The electronics tray of an underwater vehicle is a row of 6 mm bulkheads, and four of these rods hold each pair of them 244 mm apart. Every bulkhead has 4.5 mm holes for them. Rods must join end to end through a bulkhead; the first ones start in M4 threads, 10 mm deep, and the last take M4 screws that reach 5.5 mm in. The tray, 2.5 kg with its battery, is sometimes held out level by its rear end; with the rods 59 mm apart in height, each then carries about 60 N in pull or push. A battery guide leaves room for no more than 7.5 mm of diameter. The battery's two main leads are tied along one of the rods and touch it near its middle. It is dry inside. The yearly need is 160.

One pattern of rod has to serve every bay, so each has a male end and a female end. The M4 stud is 13 mm long: 6 mm pass through the bulkhead and 7 mm screw into the next rod, whose thread is 9 mm deep. The rods' shoulders then clamp the bulkhead between them.

It is turned from 7 mm bright 6061-T6 bar, which needs no work on its outside. The 7 mm shoulder bears round the 4.5 mm hole and still fits the room. Length between shoulders is 244 mm.

The pull is small: 60 N on the stud's 8.8 mm² is 7 MPa. Bending is more. Held out level, the tray's 25 N puts about 6 N across each of four rods, and over half the rod's length that is 0.75 N m at each end. It makes 22 MPa in the 7 mm bar, but about 200 MPa in a stud that has to carry it alone, near the 240 MPa at which 6061-T6 yields. So the rods must be screwed up tight, for the shoulders to take it. Stiffness and a flat shoulder matter more than strength.

Round bar gives a spanner no hold, so a 3 mm hole crosses the middle for a tommy bar. On one rod the battery's main leads lie against the hole's edges, and on sharp ones they could chafe through to a short circuit. So a 90° countersink at each end, 4.6 mm wide along the bar, breaks the edge. The bar's round makes the break uneven: 0.8 mm wide along the bar, but only 0.3 mm across it. The stud's tip is chamfered by 0.5 mm to start easily. The same chamfer on the other end only breaks the outer edge, and leaves a 6 mm face to bear round the 4.5 mm hole.

The model, in OpenSCAD:

```openscad
// Tie rod.

$fn = 96;

PITCH = 0.7;  // M4
DRILL_POINT = 140;
EDGE = 0.5;
ROD_D = 7;
ROD_L = 244;
ROD_STUD = 13;
ROD_TAP = 9;
TOMMY_D = 3;
TOMMY_SINK_D = 4.6;  // along the bar; across it the edge is broken by 0.3

r = ROD_D / 2;
eps = 0.01;

function point_length(d) = d / 2 / tan(DRILL_POINT / 2);

// A blind thread down from the origin, with its drilled hole.
module tapped_hole(d, pitch, depth) {
    core = d - pitch;
    deep = depth + 2 * pitch;
    rotate_extrude()
        polygon([
            [0, -deep - point_length(core)],
            [core / 2, -deep],
            [core / 2, -depth],
            [d / 2, -depth],
            [d / 2, eps],
            [0, eps]
        ]);
}

difference() {
    rotate_extrude()
        polygon([
            [0, -ROD_STUD],
            [2 - EDGE, -ROD_STUD],
            [2, EDGE - ROD_STUD],
            [2, 0],
            [r, 0],
            [r, ROD_L - EDGE],
            [r - EDGE, ROD_L],
            [0, ROD_L]
        ]);

    translate([0, 0, ROD_L])
        tapped_hole(4, PITCH, ROD_TAP);

    translate([0, 0, ROD_L / 2]) {
        // for a tommy bar
        rotate([0, 90, 0])
            cylinder(d = TOMMY_D, h = 2 * ROD_D, center = true);

        // 90 degree countersinks spare the battery's leads
        for (a = [0, 180])
            rotate([0, 0, a])
                translate([r - TOMMY_SINK_D / 2, 0, 0])
                    rotate([0, 90, 0])
                        cylinder(r1 = 0, r2 = r, h = r);
    }
}
```
